We need the holder for the hit panel at each end of the robot, four a year. Measure from the robot's middle and the floor.

The panel is 128 wide, 127 high and 16 mm thick, and leans back 15 degrees. Its lower front edge is 303 mm out and 73 mm up. Four M4 screws come through it from the front, 45 mm either side of centre, 22 and 112 mm up its face. A lead leaves the middle of its back.

Above is a plate with its underside at 208 mm and M4 screws coming down at 35 mm either side, 232 mm out. Below are two 30 mm wide frame tubes, 86 mm either side, undersides at 80 mm. The wheel pivot blocks are bolted up against them with M4 at 231 and 251 mm out, leaving a 2 mm gap that you may use. The robot can lean on the panel's lower edge with 240 N.

The panel needs a sloping face tied to the robot above and below, so the part is a C of 2 mm 5052 sheet, laser-cut and bent. The web leans 15 degrees and lies flat on the panel's back.

The lower flange fills the 2 mm gap and widens to 202 mm, which takes it under both tubes. The pivot blocks' own bolts clamp it through four 4.5 mm holes, so it needs no screws there. It also lies only 5 mm above the panel's lower edge, so the 240 N runs almost straight along the sheet.

No hand reaches behind the web once it is fitted. The four panel holes and the two in the top flange are therefore 5.4 mm, for self-clinching M4 nuts. A 64 mm square window lets the lead out. The web is 112 mm wide, so it stays within the panel's width.

The model, in build123d:

```python
"""End bracket."""

import math
from build123d import *

CLEAR = {2: 2.4, 2.5: 2.9, 3: 3.4, 4: 4.5, 5: 5.5, 6: 6.6, 8: 9}  # ISO 273 medium
CLINCH = {3: (4.2, 6.3, 1.5), 4: (5.4, 7.9, 2)}  # self-clinching nuts: hole, body, height
CLINCH_HOLE = CLINCH[4][0]
SHEET, BEND_R = 2, 2
FRAME_Z = 80  # underside of the tubes
MAIN_W, MAIN_X = 30, 86  # the two tubes that run from end to end
MAIN_OUT = MAIN_X + MAIN_W / 2
TOWER_Z = 208
PANEL_H = 127
PANEL_T = 16
PANEL_LEAN = 15
PANEL_HOLES = [(x, h) for x in (-45, 45) for h in (22, 112)]  # across, up the face
END_PANEL = (303, 73)
BRACKET_W, BRACKET_BOLT_X = 112, 35
END_BRACKET_IN, END_BRACKET_BOLT = 214, 232
WHEEL_Y = 241
PIVOT_BOLTS = (-10, 10)
Z = Vector(0, 0, 1)
SIDES = (1, -1)
ON_BASE = (Align.CENTER, Align.CENTER, Align.MIN)
CUT = Mode.SUBTRACT


def outline(corners, mode=Mode.ADD):
    """A closed outline in the open sketch; a corner's third number is its radius."""
    face = Face(Wire.make_polygon([corner[:2] for corner in corners]))
    for x, y, *radius in corners:
        if radius:
            face = face.fillet_2d(radius[0], [face.vertices().sort_by_distance((x, y, 0))[0]])
    add(face, mode=mode)


def circles(d, points, mode=CUT):
    with Locations(*points):
        Circle(d / 2, mode=mode)


def block(x0, x1, y0, y1, z0, z1, mode=Mode.ADD):
    with Locations((x0, y0, z0)):
        Box(x1 - x0, y1 - y0, z1 - z0, align=Align.MIN, mode=mode)


def bosses(d, points, way, length, mode=Mode.ADD):
    with Locations(*[Plane(point, z_dir=way) for point in points]):
        Cylinder(d / 2, length, align=ON_BASE, mode=mode)


def holes(d, points, way, depth):
    bosses(d, points, way, depth, CUT)


def folded(path, thickness=SHEET, radius=BEND_R):
    """The section of a bent sheet: path is its outer face, and the metal lies to the left."""
    points = [Vector(*point) for point in path]
    normals = [Z.cross(b - a).normalized() for a, b in zip(points, points[1:])]
    shifts = [normals[0], *[(m + n) / (1 + m.dot(n)) for m, n in zip(normals, normals[1:])], normals[-1]]
    outer = [path[0], *[(*point, radius + thickness) for point in path[1:-1]], path[-1]]
    inner = [tuple(point + shift * thickness)[:2] for point, shift in zip(points, shifts)]
    outline([*outer, inner[-1], *[(*point, radius) for point in inner[-2:0:-1]], inner[0]])


def panel_place(panel):
    """A hit panel that faces -y: x across, y up its face, z out of it."""
    return Pos(0, -panel[0], panel[1]) * Rot(90 - PANEL_LEAN, 0, 0)


def panel_bracket(panel, low, high, inner):
    """A C of sheet behind a hit panel that faces -y; drawn where it stands."""
    rear = (panel_place(panel) * Pos(0, 0, -PANEL_T)).position
    web = [(rear.Y + (z - rear.Z) * math.tan(math.radians(PANEL_LEAN)), z) for z in (high, low)]
    with BuildPart() as bracket:
        with BuildSketch(Plane.YZ):
            folded([(-inner, high), *web, (-inner, low)])
        extrude(amount=BRACKET_W / 2, both=True)
        with BuildSketch(Plane(panel_place(panel)).offset(-PANEL_T)):
            circles(CLINCH_HOLE, PANEL_HOLES, Mode.ADD)
            with Locations((0, PANEL_H / 2 + 4)):
                RectangleRounded(64, 64, 10)
        extrude(amount=-SHEET, mode=CUT)
    return bracket.part


low = FRAME_Z - SHEET
with BuildPart() as bracket:
    add(panel_bracket(END_PANEL, low, TOWER_Z, END_BRACKET_IN))
    block(-MAIN_OUT, MAIN_OUT, END_BRACKET_IN - 2 * WHEEL_Y, -END_BRACKET_IN, low, FRAME_Z)
    holes(CLEAR[4], [(side * MAIN_X, y - WHEEL_Y, low) for side in SIDES for y in PIVOT_BOLTS], Z, SHEET)
    holes(CLINCH_HOLE, [(side * BRACKET_BOLT_X, -END_BRACKET_BOLT, TOWER_Z) for side in SIDES], -Z, SHEET)

result = bracket.part
```
